Lid of a small servo: it mounts the servo, holds the upper end of the shaft and stops its travel. Datum: middle of the servo's base, z up; sizes in mm.

- Sits on the middle case at z 19.4, outline 31 x 16.5.
- That case's lip, 0.8 high, centres the lid from inside: two strips 23.7 long, 14.4 across their outer faces, and two 9.2 long, 28.9 across. Crush ribs on them stand 0.08 proud.
- Mounting face at z 21.9; four rubber bushes, neck 4.1, on 38 x 8, pushed in from the ends.
- Ball bearing 5 x 8 x 2 at x -7.8, from z 28.35, held by its outer ring, 95 N. The 4.9 shaft passes out; the arm starts at z 31.2.
- The arm pushes the shaft with 39 N at z 34.2.
- A lug on the output, reaching 5.3 from the axis at z 25.55 to 27.55, points to -x at neutral. Turned 95 degrees either way, its flank lies flat at x -6.7; stop it there, against 131 N at radius 4.5.
- Gear pins end at z 29.1 (1.5 thick, x 0.4) and 28.9 (1.2, x 7.15).
- A wheel 10.6 across turns at x 0.4, z 25.95 to 27.45.
- The lug stands on a wheel 12.9 across, z 22.85 to 25.55.
- A pinion 4.1 across turns at x 7.15 and ends at z 27.65. The lid keeps it and the 10.6 wheel from rising, with 0.1 and 0.05 of play.
- A label 8.7 x 13.6 is glued on top at x 6.3.
- Four screws, heads 2.6, on 27.7 x 13.2.
- 50,000 a year.

One moulding in glass-filled nylon can hold the bearing, both pins, the stops and the tabs in true position to each other, and the volume pays for its mould.

The tabs are 2.4 mm thick. The arm's 39 N acts 12.3 mm above their underside, so the bushes, 8 mm apart at two ends, see 39 x 12.3 / 8 / 2 = 30 N each. On a 3.5 mm lever and half the tab's width that is about 13 MPa. Each bush hole opens to the tab's end through a 2.3 mm mouth, so the soft bush squeezes in and stays.

The bearing is pressed into a boss on six crush ribs. Its shoulder is relieved, so that it touches only the outer ring.

Two posts hang from the roof for the lug. Each has a buttress behind it that ends short of the wheel. The roof is mostly 1.1 mm thick and thins to 0.8 over that wheel. The corners are sunk for the screw heads. Inside, the upright corners are rounded at 0.4 mm and clear the ends of the middle case's lip by 0.04 mm; at 0.7 mm they would catch them by 0.06 mm.

The model, in build123d:

```python
"""Top case."""

import math
from collections import namedtuple
from build123d import *

LENGTH, WIDTH, SHOULDER = 31, 16.5, 28.4
CORNER_R = 1.5
UPPER_SEAM = 19.4
LID_WALL = 1.0
ROOF = 1.1
THIN_ROOF = 0.8  # the deck under the first wheel and the lid over the third
DRAFT = 0.55
PLAY = 0.05  # a side in seats
SLACK = 0.2  # where a part lies between two shells and must not hold them apart
LEAD_IN, SEAT_LEAD_IN = 0.3, 0.2
CRUSH, CRUSH_R = 0.03, 0.25  # ribs in moulded seats: they give, and so grip through the mould's scatter and the nylon's swelling
SIDE_EDGE_R = 0.2
END_EDGE_R = 0.6
BLEND_R = 0.2
RIB_T, INNER_R = 0.9, 0.4  # wall beside a screw recess; the inside's upright corners, which clear the ends of the middle case's lip
TAB_SPAN, TAB_Z, TAB_T, TAB_R = 42.8, 21.9, 2.4, 2
MOUNT_PITCH = (38, 8)
MOUNT_D, MOUTH_W = 4.1, 2.3
GUSSET, GUSSET_T = 1.4, 0.5
PARTING_X, PARTING_STEP = 13.8, 0.1  # where the mould's parting climbs from the seam to a tab, and how far the wall steps in there
STEP_TOP, STEP_BACK, STEP_FRONT, STEP_R = 29.4, -12.2, -1.6, 7.3
RAISED_W, RAISED_DRAFT, RAISED_EDGE_R = 14.3, 3, 0.15
BOSS_D, BOSS_TOP_D, BOSS_KNEE, BOSS_TOP, BOSS_KNEE_R = 11.1, 9.1, 30.4, 31.2, 0.7
PIP_D, PIP_TOP, PIP_EDGE_R = 3, 29.9, 0.25
PAD_BACK, PAD_FRONT, PAD_TOP = 1.6, 11, 29.7
SCREW_PITCH = (27.7, 13.2)
SCREW_SEAT, RECESS, RECESS_R = 27.5, 3.1, 1.5
CLEAR_D = 1.5
POST_R = 1.7
SHIFT = 0.4
BACKLASH = 0.015
WHEEL_THINNING = 0.035  # the wheels carry most of the backlash that moulded centres need
Teeth = namedtuple("Teeth", "module count shift thinning depth", defaults=(BACKLASH, 2.25))
PINION_1, WHEEL_2 = Teeth(0.3, 9, SHIFT), Teeth(0.3, 36, -SHIFT, WHEEL_THINNING)
WHEEL_3 = Teeth(0.3, 34, -SHIFT, WHEEL_THINNING)
PINION_3, OUTPUT_WHEEL = Teeth(0.4, 10, SHIFT), Teeth(0.4, 31, -SHIFT, WHEEL_THINNING)


def centres(pinion, wheel):
    return pinion.module * (pinion.count + wheel.count) / 2


def tip_d(teeth):
    return teeth.module * (teeth.count + 2 + 2 * teeth.shift)


OUTPUT_X = -7.8
CENTRE_X = OUTPUT_X + centres(PINION_3, OUTPUT_WHEEL)
SHORT_X = CENTRE_X + centres(PINION_1, WHEEL_2)
COLLAR_H = 0.1
FACE_GAP, END_FLOAT = 0.4, 0.15  # gears that overlap keep 0.15 between their faces at the ends of their floats
END_PLAY = END_FLOAT / 3  # under, between and over the two gears of the centre pin
DECK_Z = UPPER_SEAM - ROOF
WELL_Z = DECK_Z + THIN_ROOF  # the first wheel runs in a well of the deck
WHEEL_1_W, WHEEL_2_W, WHEEL_3_W, OUTPUT_W = 1.7, 1.1, 1.5, 2.7
WHEEL_1_Z = WELL_Z + COLLAR_H + END_PLAY
WHEEL_2_Z = WHEEL_1_Z + WHEEL_1_W + FACE_GAP
OUTPUT_Z = WHEEL_2_Z + WHEEL_2_W + FACE_GAP
WHEEL_3_Z = OUTPUT_Z + OUTPUT_W + FACE_GAP
HAT_CROWN = 1.8
HAT_H = WHEEL_3_Z - FACE_GAP - WHEEL_2_Z
PINION_2_W = 2.1
PINION_2_Z = WHEEL_2_Z + HAT_H - HAT_CROWN
TOWER_TOP = PINION_2_Z - END_PLAY
LIGHT_PRESS = 0.02
Pin = namedtuple("Pin", "diameter length top")
CENTRE_PIN, SHORT_PIN = Pin(1.5, 12, 29.1), Pin(1.2, 7, 28.9)
PIN_BOSS_D = 3.2
SHAFT_HOLE_D = 5.2
Bearing = namedtuple("Bearing", "bore outside width")
UPPER_BEARING = Bearing(5, 8, 2)
SHANK_TOP = 28.2
RELIEF = 0.2
SHOULDER_W = 0.6
UPPER_BEARING_Z = SHANK_TOP + END_FLOAT
UPPER_SEAT_D = UPPER_BEARING.outside - LIGHT_PRESS
SEAT_Z = 28  # ceiling under the step
LUG_W = 2.2
STOP_R = 4.5
HARD_STOP, STOP_POST_T, BUTTRESS_L, BUTTRESS_T = 95, 1.2, 3.8, 1.5  # where the lug lies flat on a post of the lid
POST_X = OUTPUT_X + LUG_W / 2 * math.sin(math.radians(HARD_STOP))
RISING, HANGING = (Align.CENTER, Align.CENTER, Align.MIN), (Align.CENTER, Align.CENTER, Align.MAX)


def upward(z):
    return Plane.XY.offset(z)


def downward(z):
    """A sketch plane that faces down; its y runs against the product's."""
    return Plane((0, 0, z), x_dir=(1, 0, 0), z_dir=(0, 0, -1))


def lean(height, angle=DRAFT):
    return height * math.tan(math.radians(angle))


def edges_at(part, z):
    return part.edges().filter_by(lambda e: abs(e.bounding_box().min.Z - z) < 1e-3 and e.bounding_box().size.Z < 1e-3)


def rims(part, z, diameter):
    return edges_at(part, z).filter_by(GeomType.CIRCLE).filter_by(lambda e: abs(2 * e.radius - diameter) < 1e-3)


def room_outline(inset, post_r=POST_R):
    """The case's inside: a rectangle less the four screw posts."""
    with BuildSketch(mode=Mode.PRIVATE) as outline:
        Rectangle(LENGTH - 2 * inset, WIDTH - 2 * inset)
        with GridLocations(*SCREW_PITCH, 2, 2):
            Circle(post_r, mode=Mode.SUBTRACT)
        fillet(outline.vertices(), INNER_R)
    return outline.sketch


def crush_ribs(x, z, diameter, count=3, side=1):
    """The ribs' section at the level z, in a bore (side 1) or on a spigot (side -1)"""
    with BuildSketch(upward(z), mode=Mode.PRIVATE) as ribs:
        with Locations((x, 0)), PolarLocations(diameter / 2 + side * (CRUSH_R - CRUSH), count):
            Circle(CRUSH_R)
    return ribs.sketch


def blended_profile(corners, radii):
    """Half the section of a round boss: corners (r, z) from its foot, which is blended, up to its flat top; radii for the others."""
    (foot_r, foot_z), top = corners[0], corners[-1][1]
    with BuildSketch(mode=Mode.PRIVATE) as profile:
        Polygon((0, foot_z - PLAY), (foot_r + BLEND_R, foot_z - PLAY), (foot_r + BLEND_R, foot_z), *corners, (0, top), align=None)
        for corner, radius in zip(corners, (BLEND_R, *radii)):
            fillet(profile.vertices().sort_by_distance(corner)[0], radius)
    return profile.sketch


def tab_blend(z):
    """The blend between the lid's ends and the tabs' upper faces, which lie at z; it stops short of the sides."""
    inset = lean(z - UPPER_SEAM)
    with BuildPart(mode=Mode.PRIVATE) as blend:
        with BuildSketch(upward(z)):
            RectangleRounded(LENGTH - 2 * inset, WIDTH - 2 * inset, CORNER_R - inset)
        extrude(amount=2 * BLEND_R)
        with Locations((0, 0, z)):
            Box(TAB_SPAN, 2 * WIDTH, BLEND_R, align=HANGING)
        fillet(edges_at(blend, z).filter_by(lambda e: abs(e.center().X) < LENGTH / 2 and abs(e.center().Y) < WIDTH / 2), BLEND_R)
        with Locations((0, 0, z)):
            Box(LENGTH + 4 * BLEND_R, WIDTH - 2 * BLEND_R, 2 * BLEND_R, mode=Mode.INTERSECT)
    return blend.part


ceiling = SHOULDER - ROOF
tab_top = TAB_Z + TAB_T
with BuildPart() as case:
    with BuildSketch(upward(UPPER_SEAM)):
        RectangleRounded(LENGTH, WIDTH, CORNER_R)
    extrude(amount=SHOULDER - UPPER_SEAM, taper=DRAFT)
    # Corners sunk for the screw heads, with a rounded rim
    with BuildSketch(upward(SCREW_SEAT)):
        with GridLocations(LENGTH, WIDTH, 2, 2):
            RectangleRounded(2 * RECESS, 2 * RECESS, RECESS_R)
    extrude(amount=SHOULDER - SCREW_SEAT, mode=Mode.SUBTRACT)
    fillet(edges_at(case, SHOULDER).filter_by(Axis.Y).sort_by(SortBy.LENGTH)[-2:], END_EDGE_R)
    fillet(edges_at(case, SHOULDER).filter_by(Axis.X).sort_by(SortBy.LENGTH)[-2:], SIDE_EDGE_R)
    fillet(edges_at(case, SHOULDER).filter_by(GeomType.CIRCLE), RAISED_EDGE_R)
    # Tabs, flush with the sides, with four open holes for mounting grommets
    with BuildSketch(upward(TAB_Z)):
        RectangleRounded(TAB_SPAN, WIDTH - 2 * lean(TAB_Z - UPPER_SEAM), TAB_R)
    extrude(amount=TAB_T, taper=DRAFT)
    with BuildSketch(upward(TAB_Z)):
        with GridLocations(*MOUNT_PITCH, 2, 2):
            Circle(MOUNT_D / 2)
        with GridLocations(TAB_SPAN, MOUNT_PITCH[1], 2, 2):
            Rectangle(TAB_SPAN - MOUNT_PITCH[0], MOUTH_W)
    extrude(amount=TAB_T, mode=Mode.SUBTRACT)
    add(tab_blend(tab_top))
    # Under each tab the wall steps in, and its draft runs the other way
    with BuildSketch(upward(UPPER_SEAM)):
        Rectangle(TAB_SPAN, 2 * WIDTH)
        Rectangle(2 * PARTING_X, 2 * WIDTH, mode=Mode.SUBTRACT)
    extrude(amount=TAB_Z - UPPER_SEAM, mode=Mode.SUBTRACT)
    with BuildSketch(downward(TAB_Z)):
        RectangleRounded(LENGTH - 2 * PARTING_STEP, WIDTH - 2 * PARTING_STEP, CORNER_R - PARTING_STEP)
    extrude(amount=TAB_Z - UPPER_SEAM, taper=DRAFT)
    end = LENGTH / 2 - lean(tab_top - UPPER_SEAM)
    with BuildSketch(Plane.XZ):
        Polygon((end - LEAD_IN, tab_top), (end + GUSSET, tab_top), (end - LEAD_IN, tab_top + GUSSET + LEAD_IN), align=None)
        mirror(about=Plane.YZ)
    extrude(amount=GUSSET_T / 2, both=True)
    # Step with a round back, label pad, pip over the centre pin and shaft boss, each blended at its foot
    with BuildSketch(upward(SHOULDER)) as step:
        with Locations((OUTPUT_X, 0)):
            Circle(STEP_R)
        with Locations((STEP_BACK, 0)):
            Rectangle(LENGTH, WIDTH, align=(Align.MIN, Align.CENTER), mode=Mode.SUBTRACT)
            Rectangle(STEP_FRONT - STEP_BACK, RAISED_W, align=(Align.MIN, Align.CENTER))
    extrude(amount=STEP_TOP - SHOULDER, taper=RAISED_DRAFT)
    extrude(step.sketch, -END_EDGE_R)
    with BuildSketch(upward(SHOULDER)):
        with Locations((PAD_BACK, 0)):
            Rectangle(PAD_FRONT - PAD_BACK, RAISED_W, align=(Align.MIN, Align.CENTER))
    extrude(amount=PAD_TOP - SHOULDER, taper=RAISED_DRAFT)
    feet = edges_at(case, SHOULDER).filter_by(GeomType.LINE).filter_by(lambda e: STEP_BACK + PLAY < e.center().X < PAD_FRONT + PLAY and abs(e.center().Y) < RAISED_W / 2 + PLAY)
    fillet(feet, BLEND_R)
    fillet(edges_at(case, STEP_TOP) + edges_at(case, PAD_TOP), RAISED_EDGE_R)
    with BuildSketch(Plane((CENTRE_X, 0, 0), x_dir=(1, 0, 0), z_dir=(0, -1, 0))):
        add(blended_profile([(PIP_D / 2, SHOULDER), (PIP_D / 2 - lean(PIP_TOP - SHOULDER, RAISED_DRAFT), PIP_TOP)], [PIP_EDGE_R]))
    revolve(axis=Axis((CENTRE_X, 0, 0), (0, 0, 1)))
    with BuildSketch(Plane((OUTPUT_X, 0, 0), x_dir=(1, 0, 0), z_dir=(0, -1, 0))):
        knee_r = BOSS_D / 2 - lean(BOSS_KNEE - STEP_TOP, RAISED_DRAFT)
        add(blended_profile([(BOSS_D / 2, STEP_TOP), (knee_r, BOSS_KNEE), (BOSS_TOP_D / 2, BOSS_TOP)], [BOSS_KNEE_R, RAISED_EDGE_R]))
    revolve(axis=Axis((OUTPUT_X, 0, 0), (0, 0, 1)))
    # Everything from here on lies inside
    with BuildSketch(upward(UPPER_SEAM)):
        add(room_outline(LID_WALL))
    extrude(amount=ceiling - UPPER_SEAM, taper=DRAFT, mode=Mode.SUBTRACT)
    # Floors under the screw recesses; the step and the pad are cored out
    with BuildSketch(upward(SCREW_SEAT - ROOF)):
        with GridLocations(LENGTH, WIDTH, 2, 2):
            RectangleRounded(2 * (RECESS + RIB_T), 2 * (RECESS + RIB_T), RECESS_R + RIB_T)
        Rectangle(LENGTH - LID_WALL, WIDTH - LID_WALL, mode=Mode.INTERSECT)
    extrude(amount=ceiling - SCREW_SEAT + ROOF)
    with BuildSketch(upward(ceiling)):
        with Locations((OUTPUT_X, 0)):
            Circle(RAISED_W / 2 - ROOF)
        with Locations((STEP_FRONT - ROOF, 0)):
            Rectangle(LENGTH, RAISED_W, align=(Align.MIN, Align.CENTER), mode=Mode.SUBTRACT)
            Rectangle(STEP_FRONT - ROOF - OUTPUT_X, RAISED_W - 2 * ROOF, align=(Align.MAX, Align.CENTER))
    extrude(amount=SEAT_Z - ceiling, mode=Mode.SUBTRACT)
    with BuildSketch(upward(ceiling)):
        with Locations(((PAD_BACK + PAD_FRONT) / 2, 0)):
            RectangleRounded(PAD_FRONT - PAD_BACK - 2 * ROOF, RAISED_W - 2 * ROOF, CORNER_R)
    extrude(amount=PAD_TOP - SHOULDER, mode=Mode.SUBTRACT)
    with Locations((CENTRE_X, 0, ceiling)):
        Cylinder(tip_d(WHEEL_3) / 2 + FACE_GAP, ROOF - THIN_ROOF, align=RISING, mode=Mode.SUBTRACT)
    # Ribbed seat of the upper bearing; the relief keeps its shoulder off the inner ring
    seat_depth = UPPER_BEARING_Z + UPPER_BEARING.width - SEAT_Z
    with Locations((OUTPUT_X, 0, SEAT_Z)):
        for diameter, depth in ((UPPER_SEAT_D, seat_depth), (UPPER_BEARING.outside - 2 * SHOULDER_W, seat_depth + RELIEF), (SHAFT_HOLE_D, BOSS_TOP - SEAT_Z)):
            Cylinder(diameter / 2, depth, align=RISING, mode=Mode.SUBTRACT)
    chamfer(rims(case, SEAT_Z, UPPER_SEAT_D), LEAD_IN)
    extrude(crush_ribs(OUTPUT_X, UPPER_BEARING_Z, UPPER_BEARING.outside, 6), UPPER_BEARING.width)
    # Two posts for the stop lug, each with a buttress behind it that ends short of the third wheel
    with BuildSketch(upward(WHEEL_3_Z)):
        with Locations((POST_X, 0)):
            Rectangle(STOP_POST_T, WIDTH - LID_WALL, align=(Align.MIN, Align.CENTER))
            with GridLocations(0, 2 * STOP_R, 1, 2):
                Rectangle(BUTTRESS_L, BUTTRESS_T, align=(Align.MIN, Align.CENTER))
        with Locations((OUTPUT_X, 0)):
            Circle(UPPER_BEARING.outside / 2 + PLAY, mode=Mode.SUBTRACT)
        with Locations((CENTRE_X, 0)):
            Circle(tip_d(WHEEL_3) / 2 + FACE_GAP, mode=Mode.SUBTRACT)
    extrude(amount=SEAT_Z + LEAD_IN - WHEEL_3_Z)
    # Thrust bosses with the ribbed sockets of the two gear pins
    for x, pin, face, root in ((CENTRE_X, CENTRE_PIN, WHEEL_3_Z + WHEEL_3_W + END_PLAY, SHOULDER - THIN_ROOF),
                               (SHORT_X, SHORT_PIN, TOWER_TOP + HAT_CROWN + PINION_2_W + END_FLOAT, PAD_TOP - ROOF)):
        floor = pin.top + SLACK
        with Locations((x, 0, face)):
            Cylinder(PIN_BOSS_D / 2, root - face, align=RISING)
            Cylinder(pin.diameter / 2, floor - face, align=RISING, mode=Mode.SUBTRACT)
        chamfer(rims(case, face, pin.diameter), SEAT_LEAD_IN)
        extrude(crush_ribs(x, floor, pin.diameter), face + SEAT_LEAD_IN - floor)
    with BuildSketch(upward(UPPER_SEAM)):
        with GridLocations(*SCREW_PITCH, 2, 2):
            Circle(CLEAR_D / 2 + lean(SCREW_SEAT - UPPER_SEAM))
    extrude(amount=SCREW_SEAT - UPPER_SEAM, taper=DRAFT, mode=Mode.SUBTRACT)

result = case.part
```
